The lid of a delivery robot hinges at the front edge of its deck. This is the fixed half of the hinge. Fingers must find no gap wider than 3 mm at the seam behind it, at any angle of the lid.

Datum: the hinge's axis, at its middle.

- Deck: top face 3 mm below the axis, front edge 8 mm behind it. Two M5 threaded points 23.5 mm behind the axis, at ±55 mm.
- Shut lid: underside 3 mm above the axis, edge 8 mm behind it. Screw heads are 2.75 mm high.
- The lid's own hinge halves begin at ±80 mm.
- Pins: two friction cartridges. Each pushes a knurled 6 mm shaft, 20 mm long, into this part along the axis and twists it with 1.8 N m.
- A rubber seal begins 32 mm behind the axis.
- Load: 325 N down on the axis when the open lid is pushed against its straps.
- Outdoors, in view; 50 a year.

A barrel that fills the seam is the finger guard. The lid's lower edge stays 8.5 mm from the axis as it turns, so a barrel of 14 mm diameter leaves 1.5 mm at every angle.

Barrel and leaf are one hinge profile in 6063-T6, so there is no joint between them. It is sawn to 159 mm, which leaves 0.5 mm to each of the lid's halves. The leaf is 2.5 mm thick; with a screw head on it that makes 5.25 mm of the 6 mm under the lid. It ends 30 mm behind the axis, short of the seal, and has two 5.5 mm holes.

The profile's 5.5 mm core is drilled and reamed to 6 H7, 21 mm deep from each end. The knurled shafts press in there and can't turn.

325 N acts 8 mm beyond the deck's edge, 2.6 N m. As the lid is pushed open, the two cartridges twist the leaf the same way with 3.6 N m, which makes 6.2 N m. Along the full length that is 37 MPa, and on a quarter of it 150 MPa, still below the 170 MPa at which 6063-T6 may yield. Black anodising protects the visible barrel.

The model, in CadQuery:

```python
"""Deck leaf. z runs along the hinge's axis from its middle, and y points up."""

import cadquery as cq

BODY_L, BODY_W, CORNER_R = 710, 360, 60
RIM_Z = 477
SKIN = 2.5  # shell sheet
BRACKET_NUT = 13
SHEET = 2  # the deck's thickness
DECK_Z = RIM_Z + SHEET
LID_Z = 485
BARREL_D, BARREL_GAP, LEAF_T, LEAF_DEPTH, LEAF_CORE = 14, 1, 2.5, 22, 5.5  # hinge profile; its barrel fills the seam of the front face at every angle
HINGE_X = BODY_L / 2 + BARREL_GAP + BARREL_D / 2
HINGE_Z = (DECK_Z + LID_Z) / 2
HINGE_W, LID_LEAF_L, LEAF_PLAY, DECK_LEAF_SCREW_Y = BODY_W - 2 * CORNER_R, 40, 0.5, 55
CARTRIDGE_SHAFT_D = 6
CARTRIDGE_SHAFT_L = 20
CLEAR = {3: 3.4, 4: 4.5, 5: 5.5, 6: 6.6}  # clearance holes
BOTH = (-1, 1)
END_BRACKET_X = BODY_L / 2 - SKIN - BRACKET_NUT
DECK_LEAF_L = HINGE_W - 2 * (LID_LEAF_L + LEAF_PLAY)
LEAF_FACE, LEAF_HOLE_X = DECK_Z - HINGE_Z, END_BRACKET_X - HINGE_X


def leaf_bar(length):
    """The hinge profile about its barrel; the leaf points to -x, and is screwed down on its lower face."""
    width = HINGE_X - BODY_L / 2 + LEAF_DEPTH
    plate = cq.Workplane("XY", origin=(-width, LEAF_FACE, 0)).box(
        width, LEAF_T, length, centered=(False, False, True)
    )
    return (
        cq.Workplane("XY")
        .cylinder(length, BARREL_D / 2)
        .union(plate)
        .edges("|Z")
        .filter(lambda e: -BARREL_D < e.Center().x < 0)
        .fillet(1)
        .cut(cq.Workplane("XY").cylinder(length, LEAF_CORE / 2))
    )


def leaf(length, pitch):
    """A length of it, about its middle, with two screw holes."""
    return (
        leaf_bar(length)
        .copyWorkplane(cq.Workplane("XZ", origin=(0, -BARREL_D / 2, 0)))
        .pushPoints([(LEAF_HOLE_X, s * pitch / 2) for s in BOTH])
        .hole(CLEAR[5])
    )


shafts = (
    cq.Workplane("XY")
    .pushPoints([(0, 0, s * DECK_LEAF_L / 2) for s in BOTH])
    .cylinder(2 * (CARTRIDGE_SHAFT_L + 1), CARTRIDGE_SHAFT_D / 2)
)  # 6 H7 for the cartridges' knurled shafts

result = leaf(DECK_LEAF_L, 2 * DECK_LEAF_SCREW_Y).cut(shafts)
```
